- Job: fix a flat bar, which carries a liquid tank, to a drone's round leg. Two clamps hold each bar.
- Leg: 22 mm tube, 1 mm wall, leaning 17°. It can't be drilled, and the clamp's height is set at assembly.
- Bar: 3 mm thick and 36 mm high. Its inner face lies 18 mm outboard of the leg's axis. Two countersunk M3 x 10 screws enter from outside, 15 mm to each side of that axis.
- Load: a full tank weighs 2.7 kg, its centre 80 mm from the leg's axis. In a 3 g landing each clamp takes 40 N.
- The tank fills the outboard side, so the clamp must be tightened from inboard.
- Outdoors, splashed with chemicals.
- Quantity: 240 a year.

An undrilled leg and a height set at assembly mean a split collar. It is milled from aluminium 6061-T6, tumbled and anodised. The bore is 22.05 mm, the wall about 2.5 mm and the grip 16 mm high.

The slit and its M3 screw sit in a lug on the inboard side, away from the tank. The screw threads into the far half of the lug.

Opposite it, a flat pad 38 mm wide puts the bar 18 mm from the axis. The M3 threads are 8 mm deep and lie 15 mm off centre, so they pass beside the bore. The screws reach 7 mm into them.

The tank tries to tip the bar off the pad. At the pad's face 40 N x 62 mm = 2.5 N m, against 8 mm from the screws to the pad's edge. That is about 310 N on two screws, which M3 carries easily.

The part in CadQuery (millimetres):

```python
"""Bar clamp. Its lug points inboard, its pad carries the tank bar."""

import cadquery as cq

BOTH = (1, -1)
PITCH = {3: 0.5, 4: 0.7, 5: 0.8, 6: 1.0, 8: 1.25, 10: 1.0, 20: 1.5}  # M10 and M20 are fine threads
CLEAR = {3: 3.4, 4: 4.5, 5: 5.5, 6: 6.6}
M3_DEPTH = 8
CLAMP_PLAY, SLIT, LEAD_IN = 0.05, 2, 0.4
GEAR_D = 22
TEE_D = 27
LUG_W = 10
LUG_X = 17.5
LUG_END = 20.5
LUG_R = 4.2
BAR_X = 18
BAR_SCREW_Y = 15
BAR_CLAMP_H = 16

BORE_D = GEAR_D + CLAMP_PLAY

# A tube's collar with its clamping lug toward +x.
collar = (
    cq.Workplane("XY")
    .cylinder(BAR_CLAMP_H, TEE_D / 2)
    .union(cq.Workplane("XY").box(LUG_END, LUG_W, BAR_CLAMP_H, centered=(False, True, True)))
    .edges("|Z")
    .edges(cq.selectors.BoxSelector((1, -LUG_W, -1), (TEE_D / 2, LUG_W, 1)))
    .fillet(LUG_R)
)

pad = (
    cq.Workplane("XY", origin=(-BAR_X, 0, 0))
    .box(BAR_X - 7, 38, BAR_CLAMP_H, centered=(False, True, True))
    .edges("|Z and >X")
    .fillet(2)
)

clamp = (
    collar.union(pad)
    .edges("|Z")
    .edges(cq.selectors.BoxSelector((-7.01, -13, -1), (-6.99, 13, 1)))
    .fillet(3.2)
)

clamp = (
    clamp.copyWorkplane(cq.Workplane("XY", origin=(0, 0, BAR_CLAMP_H / 2)))
    .pushPoints([(0, 0)])
    .hole(BORE_D, BAR_CLAMP_H)
    .edges("%CIRCLE")
    .filter(lambda e: abs(e.radius() - BORE_D / 2) < 0.01)
    .chamfer(LEAD_IN)
    .cut(cq.Workplane("XY").box(LUG_END, SLIT, BAR_CLAMP_H, centered=(False, True, True)))
)

# Clearance on the head's side, thread beyond the slit.
clamp = (
    clamp.copyWorkplane(cq.Workplane("XZ", origin=(0, -LUG_W / 2, 0)))
    .pushPoints([(LUG_X, 0)])
    .cboreHole(3, CLEAR[3], LUG_W / 2, LUG_W)
)

# Blind threads, with the pilot drilled three pitches deeper.
clamp = (
    clamp.copyWorkplane(cq.Workplane("ZY", origin=(-BAR_X, 0, 0)))
    .pushPoints([(0, s * BAR_SCREW_Y) for s in BOTH])
    .cboreHole(round(3 - PITCH[3], 1), 3, M3_DEPTH, M3_DEPTH + 3 * PITCH[3])
)

result = clamp
```
